A lid must keep drips off a circuit board below a robot's waist plate and anchor the lower end of a coiled cord in an M20 gland 50 mm behind the robot's axis. From that axis, the plate's openings span 80 mm each side from 55 mm ahead (the edge of two 10 mm holes 75 mm aside) to 70 mm behind. A foam strip on the plate, 3.5 mm wide, runs round them with its inner edge 80.5 mm each side, 56 mm ahead and 71 mm behind; squeezed from 1.5 to 1 mm, it pushes up with about 60 N. M4 threads wait 50 mm each side, 67 mm ahead and 82 mm behind; on each lies a washer, 12 mm across and 1 mm thick, that the lid is screwed down on. Neighbours are 15.9 mm tubes 92.7 mm each side and 53.5 mm behind, and 28 mm grommets 74.5 mm each side and 103 mm behind. Yearly need: 200.

A flat sheet does this: laser-cut aluminium, 168 × 161 mm, with 12 mm corners. It covers the foam's full width and still passes between the tubes with 0.7 mm each side. The rear edge stops 1 mm short of the grommets.

The sheet has to stay flat, or the foam opens between the screws. They are 149 mm apart front to back, and 60 N bows 3 mm sheet there by about 0.1 mm. Half the thickness would bow eight times as far, more than the 0.5 mm of squeeze.

Four 4.5 mm holes match the plate's threads. They lie outside the foam, so no screw hole opens into the dry side. The cord's gland has a 20.5 mm hole, and a pull on the cord ends in the lid, not at its plugs.

CAD program (OpenSCAD, mm):

```openscad
// Waist lid. Shuts every hole over the power board, and holds the coiled cord's lower end.
//
// The origin is on the robot's axis at floor level, and -y is ahead; the waist plate's top lies at z = 368.

$fn = 96;

SHEET_T = 3.04;
CLEAR_M4 = 4.5;
GLAND_HOLE = 20.5;
FRAME_Z0 = 368;
COIL_AT = [0, 50];
LID_SEAL = [3.5, 1.5];  // foam: width and thickness
LID_SEAL_ROOM = [80.5, -56, 71];  // what it fences in
LID_GAP = 1;
LID_SCREW_LAP = 11;
eps = 0.01;

// Each point and its mirror image in x.
function both(points) = [for (p = points, side = [1, -1]) [side * p[0], p[1]]];

// A hole through the sheet, whose underside is at z = 0.
module hole(d, at) {
    translate([at[0], at[1], -eps])
        cylinder(d = d, h = SHEET_T + 2 * eps);
}

module oblong(u0, u1, v0, v1, radius) {
    offset(r = radius)
        offset(delta = -radius)
            translate([u0, v0])
                square([u1 - u0, v1 - v0]);
}

y0 = LID_SEAL_ROOM[1] - LID_SCREW_LAP;
y1 = LID_SEAL_ROOM[2] + LID_SCREW_LAP;
WAIST_LID_SCREWS = both([[50, y0], [50, y1]]);
LID_Z = FRAME_Z0 + LID_GAP;

half = LID_SEAL_ROOM[0] + LID_SEAL[0];

translate([0, 0, LID_Z])
    difference() {
        linear_extrude(height = SHEET_T)
            oblong(-half, half, y0 - 6, y1 + 6, 12);
        for (p = WAIST_LID_SCREWS)
            hole(CLEAR_M4, p);
        hole(GLAND_HOLE, COIL_AT);
    }
```
